The electrics of a disinfection tower are assembled and wired on the bench, then lowered as one unit into a steel box. Design the carrier. Datum: the box's centre; 150 a year.

- The box is 445 mm square inside. Five M4 standoffs rise 6.5 mm above its floor at (±194, ±194) and (0, -10).
- Six ballasts, 60 mm apart and centred on x = 0, each with two M4 screws at y = 5 and 195.
- Cord reel: three M4 screws on a 94 mm radius round (-122, -112), at 5, 125 and 245°.
- Device rail: two M4 screws 154 mm apart along x, centred on (114, -95).
- Mains filter: two M4 screws 75 mm apart along x, centred on (85, -185).
- Together these weigh about 5.5 kg and are shaken whenever the tower crosses a sill.
- Units must be replaceable from above, without reaching underneath.

The carrier is a 420 mm square of 2 mm 5052 aluminium, laser cut and folded. It leaves 12.5 mm to the box's walls on each side, room for loose leads while it is lowered. Aluminium keeps it light and helps spread the ballasts' heat.

A flat 2 mm sheet with 5.5 kg on it would flap over a sill. Lips 14 mm high along all four sides stiffen the edges, and the fifth standoff supports the middle, beside the ballasts' inner ends. Lips on the left and right alone would be too weak: half the weight of the six 0.56 kg ballasts, 16.5 N, hangs on the rear edge, 388 mm between standoffs. Taken as a flat strip 100 mm wide, it would sag 2.7 mm at rest, and a jolt of 2 g would knock its nuts on the box's floor. With its lip, the same strip is about 20 times as stiff and sags less than 0.2 mm. The corners are notched 2 mm past the bends, so that all four lips can be folded.

Nineteen 5.4 mm holes take self-clinching M4 nuts pressed in from below. Each unit can then be unscrewed from above with the carrier in place. The nuts stand 2 mm below the sheet, and the 6.5 mm standoffs keep them 4.5 mm off the box's floor. Five plain 4.5 mm holes fit the standoffs.

The model, in FreeCAD:

```python
"""Tray."""

import math
import FreeCAD as App
import Part
from FreeCAD import Vector

CLEAR = {3: 3.4, 4: 4.5, 5: 5.5, 6: 6.6}  # ISO 273 medium clearance holes


def polar(radius, angle):
    return radius * math.cos(math.radians(angle)), radius * math.sin(math.radians(angle))


TRAY_W = 420
TRAY_T = 2
TRAY_LIP = 14
TRAY_BEND = 2
TRAY_NOTCH = 2  # the corners are cut this far past the bends, for folding
CLINCH_HOLE = 5.4
TRAY_FEET = [(-194, -194), (194, -194), (-194, 194), (194, 194), (0, -10)]
BALLAST_HOLES = 190
BALLAST_Y = 100
BALLAST_XS = [60 * (k - 2.5) for k in range(6)]
REEL_X = -122
REEL_Y = -112
REEL_EAR_R = 94
REEL_EARS = (5, 125, 245)
RAIL_X = 114
RAIL_Y = -95
RAIL_HOLES = 154
FILTER_X = 85
FILTER_Y = -185
FILTER_HOLES = 75
TRAY_SCREWS = ([(x, BALLAST_Y + s * BALLAST_HOLES / 2) for x in BALLAST_XS for s in (-1, 1)]
               + [(REEL_X + x, REEL_Y + y) for x, y in (polar(REEL_EAR_R, angle) for angle in REEL_EARS)]
               + [(RAIL_X + s * RAIL_HOLES / 2, RAIL_Y) for s in (-1, 1)]
               + [(FILTER_X + s * FILTER_HOLES / 2, FILTER_Y) for s in (-1, 1)])


def bend(shape, z, radius):
    """Round the two long edges at height z."""
    edges = [e for e in shape.Edges
             if abs(e.CenterOfMass.z - z) < 1e-4 and abs(e.CenterOfMass.x) > 1]
    return shape.makeFillet(radius, edges)


half, outer = TRAY_W / 2, TRAY_BEND + TRAY_T
reach = half - outer - TRAY_NOTCH
section = [(-half, TRAY_LIP), (-half, 0), (half, 0), (half, TRAY_LIP), (half - TRAY_T, TRAY_LIP),
           (half - TRAY_T, TRAY_T), (TRAY_T - half, TRAY_T), (TRAY_T - half, TRAY_LIP)]
points = [Vector(x, -reach, z) for x, z in section]
sides = Part.Face(Part.makePolygon(points + points[:1])).extrude(Vector(0, 2 * reach, 0))
sides = bend(sides, 0, outer)
sides = bend(sides, TRAY_T, TRAY_BEND)

# the side lips, then the front and rear ones
tray = sides.fuse(sides.rotated(Vector(0, 0, 0), Vector(0, 0, 1), 90)).removeSplitter()

holes = [Part.makeCylinder(CLEAR[4] / 2, TRAY_T + 2, Vector(x, y, -1)) for x, y in TRAY_FEET]
holes += [Part.makeCylinder(CLINCH_HOLE / 2, TRAY_T + 2, Vector(x, y, -1)) for x, y in TRAY_SCREWS]

result = tray.cut(holes)
Part.show(result)
```
